Needed: 3,000 a year of the elastic block that ends the shoulder travel of a heavy robot arm, two per robot.

Take as datum the arm's flat seat, at the block's middle. A steel plate, 92 x 56 mm and 3.04 mm thick, lies on the seat and carries the block. Two M6 cap screws hold the plate, 39.5 mm either side of the middle along its length. Their heads are 10 mm across and end 9 mm above the seat.

A flat iron lug on the frame comes down within 1.5° of square to the seat. It must first touch the block 45 mm above the seat. The lug reaches about 36 mm either side of the middle along the length and covers the full width, so it also passes over the screw heads, which it must not hit.

The stalled drive presses with 57 kN. The controller brakes full-speed runs before they get here. Oil mist is present.

The block has to take 57 kN and keep the lug off two screw heads that lie 36 mm under its face. That calls for height and for room to bulge.

I mould it in nitrile rubber straight onto the steel plate, so the bond holds it and no screw passes through the rubber. The foot is 66 x 54 mm, which leaves 1.5 mm to each screw head. The block rises to 45 mm above the seat, with 3° of draft and a 4 mm radius round the face.

Rubber hardly changes its volume, so a solid block could only swell outward, over the screws. Two holes of 12.5 mm, 22 mm apart and running down to the plate, let it swell inward too. They taper by 0.5° to free the core pins.

At mid-height about 3,000 mm² is left, so the stall load makes 57,000 / 3,000 = 19 MPa. That is high for nitrile rubber. It needs a hard grade, and I want squeeze and lasting set tested before release.

The model, in FreeCAD:

```python
"""Shoulder buffer."""

import math
import FreeCAD as App
import Part
from FreeCAD import Vector

BUFFER_PLATE_T = 3.04
SHOULDER_BUFFER, BUFFER_CORES = (66, 54, 45), (-11, 11)


def panel(size, r, z):
    u, v = size[0] / 2, size[1] / 2
    k = r * (1 - math.sqrt(0.5))

    def line(a, b):
        return Part.LineSegment(Vector(*a, z), Vector(*b, z)).toShape()

    def arc(a, b, c):
        return Part.Arc(Vector(*a, z), Vector(*b, z), Vector(*c, z)).toShape()

    return Part.Wire([
        line((-u + r, -v), (u - r, -v)),
        arc((u - r, -v), (u - k, -v + k), (u, -v + r)),
        line((u, -v + r), (u, v - r)),
        arc((u, v - r), (u - k, v - k), (u - r, v)),
        line((u - r, v), (-u + r, v)),
        arc((-u + r, v), (-u + k, v - k), (-u, v - r)),
        line((-u, v - r), (-u, -v + r)),
        arc((-u, -v + r), (-u + k, -v + k), (-u + r, -v)),
    ])


size = SHOULDER_BUFFER
core = 12.5
height = size[2] - BUFFER_PLATE_T

inset = height * math.tan(math.radians(3))
top_size = (size[0] - 2 * inset, size[1] - 2 * inset)
block = Part.makeLoft([panel(size, 10, BUFFER_PLATE_T), panel(top_size, 10 - inset, size[2])], True, True)
block = block.makeFillet(4, [e for e in block.Edges if abs(e.CenterOfMass.z - size[2]) < 1e-3])

core_end = core / 2 - height * math.tan(math.radians(0.5))
for u in BUFFER_CORES:
    block = block.cut(Part.makeCone(core_end, core / 2, height, Vector(u, 0, BUFFER_PLATE_T)))

result = block
Part.show(result)
```
